Design the link from a robot arm's elbow to its wrist. Its wiring runs inside. The origin lies on the elbow's axis, z; x points to the wrist.

- Elbow end: a spigot, Ø99.94 and 13 mm long, enters downward along z, with its shoulder at z = −70.5. Twelve M4 countersunk screws enter it radially, 7 mm below the shoulder, evenly from 15°; a Ø3 dowel at radius 47 mm, 90°, clocks it. A silicone band, 14 mm wide and 1.5 mm thick, covers the screws and ends flush with the link's Ø113.
- Wrist end: the wrist's housing has a Ø64 bore, 10 mm deep, on the line y = 0, z = −148.5. Its rim, Ø72, rests at x = 246.5. Eight M3 screws come in radially at x = 251.5, evenly from 22.5° off the vertical, and a Ø3 dowel in the bore's floor, at y = 28.4, z = −154.5, clocks it. At both ends a foam gasket, pressed to 1 mm, lies between the spigot's tip and the floor.
- The folded upper arm passes above: stay below z = −70.
- Peak bending is 204 N·m.
- The bus must slide past without meeting an edge.
- Yearly number: 500.

The link must turn a wide socket, open upward, into a slim tube at right angles, hollow all the way. Machining can't reach round that bend, and a welded elbow would leave seams inside. So it is sand cast on its side in A356, treated to T6, round one bent core.

All sections are round. They shrink smoothly from Ø113 at the socket to a Ø60 tube. The wall is nearly 12 mm at the root, which gives the spigot a ledge and room for the dowel, and thins to 4.5 mm along the tube. There the modulus is about 10,100 mm³, so 204 N·m makes 20 MPa, low for this alloy.

Near the wrist the tube flares to Ø75 to form the shoulder. The spigot beyond it is Ø63.94 and 9 mm long, 1 mm short of the bore's floor.

Lip and spigot are milled after casting, and the cored edge at the root is cleaned to Ø89.5 for the wires. At the wrist the bus would chafe on a square edge where the Ø51 bore ends at the spigot's tip, so that edge is rounded to 1 mm. The eight tapped holes break through into the bore, and are deburred inside for the same reason.

CAD program (build123d, mm):

```python
"""Forearm."""

import functools
from collections import namedtuple
from types import SimpleNamespace as Sizes
from build123d import *

FOREARM = 303.5
FOREARM_OFFSET = 148.5  # from the origin down to the tube's axis
SPIGOT_PLAY = 0.06
LEAD_IN = 0.5
GAP = 0.5  # between two links that turn
PITCH = {2: 0.4, 2.5: 0.45, 3: 0.5, 4: 0.7, 6: 1, 8: 1.25, 10: 1.5}
CLEAR = {2: 2.4, 2.5: 2.9, 3: 3.4, 4: 4.5, 6: 6.6, 8: 9}
BAND_WALL, BAND_STRETCH = 1.5, 1.5
TIP_GAP = 1
WAVE_H = 1
LARGE = Sizes(
    name="Large", od=116, neck=114, branch=113, blend=5, end=-70, reach=79.5, lip=14, seam=50, slant=9, top=73, edge=7, dish=90,
    pillar_r=49.5, pillar_angle=0,
    spigot=100, way=88, radial_m=4, radial_l=12, dowel_angle=90, collar=104, seal=(104, 111, 5), recess=60, tube_seat=5,  # interface
    gear=110, ratio=100, gear_pcd=102, out_pcd=77, screws=12, m=4, gear_screw=35, out_screw=25, out_web=6.5,  # strain wave gear, size 25
    gear_face=-64, spline=85, spline_w=10, teeth=63.5, race=88, race_foot=88, race_z=-52, brim=3, diaphragm=88, cam_bore=32,
    wall_top=-21, shaft_seal=(35, 47, 5), bearing=(30, 42, 7), shaft_bore=22, tube_bearing=(20, 27, 4), tube_bore=16,
    motor=85, stack=18, coil=5.5, rim=2.2, air=63, rotor_bore=51, motor_room=92, ledge=11, plate=108, plate_t=10,
    pin_r=43, star_seat=35, clutch=45, star_teeth=3, tooth_root=10, ring=(50, 65), track_r=28.75, rib_angle=60, bus_angle=-25, bus_r=45)
SMALL = Sizes(
    name="Small", od=78, neck=77, branch=75, blend=4, end=-56, reach=57, lip=10, seam=36, slant=9, top=55, edge=6, dish=54,
    pillar_r=31.5, pillar_angle=60,
    spigot=64, way=52, radial_m=3, radial_l=10, dowel_angle=102, collar=66, seal=(66, 73, 4), recess=30, tube_seat=3.5,  # interface
    gear=72, ratio=120, gear_pcd=66, out_pcd=54, screws=8, m=3, gear_screw=20, out_screw=16, out_web=5.5,  # strain wave gear, size 17
    gear_face=-54.5, spline=60, spline_w=6.5, teeth=43.2, race=53, race_foot=59, race_z=-40, brim=3, diaphragm=60, cam_bore=18,
    wall_top=-23.5, shaft_seal=(20, 26, 3), bearing=(17, 26, 5), shaft_bore=13, tube_bearing=(12, 18, 4), tube_bore=9,
    motor=50, stack=8, coil=4, rim=1.6, air=35, rotor_bore=26, motor_room=57, ledge=-5, plate=71, plate_t=8,
    pin_r=26.5, star_seat=20, clutch=28, star_teeth=2, tooth_root=7, ring=(20, 34.5), track_r=13.5, rib_angle=90, bus_angle=0, bus_r=29.5)
LARGE.clip = Sizes(t=1.5, groove=33, slot=1.6, lug=5.6, back=3.9, hole=2.5, wide=5, gap=5)  # DIN 471
SMALL.clip = Sizes(t=1.2, groove=19, slot=1.3, lug=4, back=2.6, hole=2, wide=4, gap=3.6)  # DIN 471
for s in (LARGE, SMALL):
    s.face = s.end - GAP  # the next link's lip bears here
    s.lip_od = s.branch - 2 * BAND_WALL
    s.band_bore = s.lip_od - BAND_STRETCH
    s.spigot_l = s.lip - TIP_GAP
    s.span = s.reach - s.face  # from axis to axis of two joints that are plugged together
    s.stack_z = s.wall_top + 1 + s.coil
    s.deck = s.ledge + s.plate_t  # top of the bearing plate
    s.mouth = s.plate + 0.6  # guides the plate, and with it the rotor, before the magnets reach the stator
    s.front_z = s.gear_face - s.bearing[2]  # front bearing, and the shaft's end
    s.tube_z = s.front_z - WAVE_H - s.tube_seat  # the cable tube's head bears here
    s.out_z = s.gear_face - s.out_web  # the heads of the output flange's screws bear here
FORE_TUBE, FORE_WALL, FORE_FLARE = 60, 4.5, 22
FORE_MOUTH = 89.5
FORE_ROUND = 1  # on the bore's edge at the wrist, where the bus slides
FORE_END = FOREARM - SMALL.reach
FORE_ROOT = LARGE.face - LARGE.lip
FORE_ROWS = [(56.5, 0, -56.5, 0), (56, -7, -54, -11), (56, -15, -45, -31), (57, -23, -26, -56), (61, -29, 3, -78),
             (71, -33, 40, -91), (86, -34, 76, -94), (110, -34, 110, -94)]
DOWN = (Align.CENTER, Align.CENTER, Align.MAX)
FLIP = Rot(180, 0, 0)
Bore = namedtuple("Bore", "place d depth kind head pitch", defaults=("drill", 0, 0))


def polar(r, angle, z=0):
    return Rot(0, 0, angle) * Pos(r, 0, z)


def circle_of(r, count, z=0, start=0, turn=Location()):
    return [polar(r, start + 360 * k / count, z) * turn for k in range(count)]


def section(corners):
    """Half section about z. A corner is (diameter, z); a third number chamfers it, or rounds it if negative."""
    with BuildSketch(Plane.XZ) as sketch:
        with BuildLine():
            Polyline([(c[0] / 2, c[1]) for c in corners], close=True)
        make_face()
        for d, z, size in (c for c in corners if len(c) == 3):
            corner = sketch.vertices().sort_by_distance((d / 2, z))[0]
            chamfer(corner, size) if size > 0 else fillet(corner, -size)
    return sketch.sketch


def pitch_of(hole):
    return hole.pitch or PITCH[hole.d]


def drill(holes):
    for hole in holes:
        with Locations(hole.place):
            Cylinder(hole.d / 2, hole.depth, align=DOWN, mode=Mode.SUBTRACT)
            if hole.kind == "tap":  # the core hole goes three pitches further
                Cylinder((hole.d - pitch_of(hole)) / 2, hole.depth + 3 * pitch_of(hole), align=DOWN, mode=Mode.SUBTRACT)
            if hole.kind == "sink":
                Cone(1, hole.head / 2, hole.head / 2 - 1, rotation=(0, 0, 30), align=DOWN, mode=Mode.SUBTRACT)


def turned(corners, holes=()):
    with BuildPart() as piece:
        revolve(section(corners), Axis.Z)
        drill(holes)
    return piece.part


def moved(place, holes):
    return [hole._replace(place=place * hole.place) for hole in holes]


HEAD_SUNK = 0.3
DRAW = 0.1  # the countersinks lie this much further from the shoulder than the threads, so the heads wedge the lip's face against it


def radial_places(s, r):
    return circle_of(r, s.screws, -s.lip / 2, 180 / s.screws, Rot(0, 90, 0))


def dowel_place(s, z):
    return polar((s.spigot + s.way) / 4, s.dowel_angle, z)


def lip_holes(s):
    head = 2.24 * s.radial_m + 2 * (HEAD_SUNK + DRAW)
    return [*(Bore(Pos(0, 0, -DRAW) * p, CLEAR[s.radial_m], (s.lip_od - s.spigot) / 2 + 1, "sink", head) for p in radial_places(s, s.lip_od / 2)),
            Bore(dowel_place(s, -s.lip), 3, 4, "ream")]


def spigot_holes(s):
    depth = s.radial_l + HEAD_SUNK - (s.lip_od - s.spigot) / 2 + 1.4
    return [*(Bore(p, s.radial_m, depth, "tap") for p in radial_places(s, s.spigot / 2)),
            Bore(dowel_place(s, -s.spigot_l) * FLIP, 3.1, 5)]


def spigot_corners(s, z, way):
    """From the shoulder at z to the spigot's tip."""
    return [(s.spigot - SPIGOT_PLAY, z), (s.spigot - SPIGOT_PLAY, z + way * s.spigot_l, LEAD_IN)]


def branch_place(s):
    return Pos(s.reach, 0, 0) * Rot(0, 90, 0)


LARGE.sockets = {"J1": (21, 255, 90), "J2": (26, 335, 90), "J3": (30, 180, 90), "J4": (24, 84, 90), "J6": (37, 221, 90)}
SMALL.sockets = {"J1": (16, 240, 90), "J2": (16, 305, 90), "J3": (17, 172, 90), "J4": (12, 105, 90), "J5": (12, 15, 90), "J6": (23.25, 208, 90)}
LARGE.bus_pins = ["+48V", "+48V", "CANH", "GND", "GND", "CANL"]
SMALL.bus_pins = ["+48V", "CANH", "GND", "CANL"]
WRIST_PLACE = Pos(FOREARM, 0, -FOREARM_OFFSET) * Rot(0, 180, 0)  # joint 4 on the forearm
FORE_SPIGOT = WRIST_PLACE * branch_place(SMALL)
FORE_HOLES = [*moved(Pos(0, 0, LARGE.face), lip_holes(LARGE)), *moved(FORE_SPIGOT, spigot_holes(SMALL))]


def forearm_sweep(end, walls):
    """The bend and the tube as far as x = end, each section smaller by its wall; the last wall holds for the rest."""
    start, near, _, far = FORE_ROWS[-1]
    sections, tube = [], [start + (end - start) * k / 7 for k in range(1, 8)]
    for k, (x0, z0, x1, z1) in enumerate([*FORE_ROWS, *((x, near, x, far) for x in tube)]):
        a, b = Vector(x0, 0, FORE_ROOT + z0), Vector(x1, 0, FORE_ROOT + z1)
        with BuildSketch(Plane((a + b) / 2, x_dir=a - b, z_dir=(a - b).cross(Vector(0, 1, 0)))) as round_section:
            Circle((a - b).length / 2 - walls[min(k, len(walls) - 1)])
        sections.append(round_section.sketch.face())
    with BuildPart() as bend:
        with BuildLine() as spine:
            Spline([face.center() for face in sections])
        sweep(sections, spine.line, multisection=True)
    return bend.part


@functools.cache
def forearm_skin():
    with BuildPart() as skin:
        add(forearm_sweep(FORE_END - 5, [0]))
        add(FORE_SPIGOT * turned([(0, 0), (SMALL.branch, 0), (SMALL.branch, 4, -5), (FORE_TUBE - 4, FORE_FLARE), (0, FORE_FLARE)]))
    return skin.part


@functools.cache
def forearm_room():
    return forearm_sweep(FORE_END + SMALL.lip + 8, [(LARGE.branch - LARGE.way) / 2, 9, 5.5, FORE_WALL])


LARGE.gear_name = "strain wave reducer size 25, 100:1, hat type with crossed roller bearing and keyed cam, 87 N m"
SMALL.gear_name = "strain wave reducer size 17, 120:1, hat type with keyed cam, 24 N m, on a slim crossed roller bearing made to order"
LARGE.motor_name = "frameless torque motor 85 x 18, bore 51, 1.9 N m, 48 V"
SMALL.motor_name = "frameless torque motor 50 x 8, bore 26, 0.25 N m, 48 V, without Hall sensors"
LARGE.grams = Sizes(flexspline=110, spline=180, cam=150, inner=440, outer=480, stator=299, winding=60, rotor=155, bearing=26, tube_bearing=6, ring=10, seal=8, wave=2.5, lining=0.5, shim=2.5, clip=4, liner=3.8)
SMALL.grams = Sizes(flexspline=45, spline=65, cam=55, inner=110, outer=120, stator=40, winding=20, rotor=33, bearing=8, tube_bearing=3, ring=4.5, seal=3, wave=0.6, lining=0.3, shim=1.2, clip=1.3, liner=1.6)
LARGE.wave, SMALL.wave = Sizes(t=0.5, free=2.4, force=120), Sizes(t=0.25, free=1.7, force=31)
LARGE.poles, SMALL.poles = 64, 32
LARGE.phase_wire, SMALL.phase_wire = ("AWG16 PTFE", 9), ("AWG22 PTFE", 3.4)
LARGE.tails, SMALL.tails = {"J1": 41, "J2": 42}, {"J1": 37, "J2": 37}  # from each bus plug to its tie
LARGE.lead_lengths, SMALL.lead_lengths = (16, 70, 31, 45), (15, 65, 28, 34)  # motor, before and behind its dab of silicone; brake; encoders

with BuildPart() as forearm:
    add(forearm_skin())
    add(FORE_SPIGOT * turned([(0, 0), *spigot_corners(SMALL, 0, -1), (0, -SMALL.spigot_l)]))
    add(forearm_room(), mode=Mode.SUBTRACT)
    with Locations((0, 0, FORE_ROOT)):  # the cored edge is cleaned for the wires
        Cylinder(FORE_MOUTH / 2, 3, align=DOWN, mode=Mode.SUBTRACT)
    bore, tip = FORE_TUBE - 2 * FORE_WALL - 0.04, -SMALL.spigot_l - 0.02  # the rounding cutter runs 0.02 clear of the bore and the tip
    add(FORE_SPIGOT * turned([(0, tip + 2 * FORE_ROUND), (bore, tip + 2 * FORE_ROUND), (bore, tip, -FORE_ROUND),
                              (bore + 4 * FORE_ROUND, tip), (bore + 4 * FORE_ROUND, tip - 1), (0, tip - 1)]), mode=Mode.SUBTRACT)
    lip = [(LARGE.spigot, FORE_ROOT), (LARGE.lip_od, FORE_ROOT), (LARGE.lip_od, LARGE.face), (LARGE.spigot, LARGE.face, 0.3)]
    add(turned(lip, [hole for hole in FORE_HOLES if hole.kind == "sink"]))
    drill(hole for hole in FORE_HOLES if hole.kind != "sink")  # the tapped ones break into the bore, and are deburred there

result = forearm.part
```
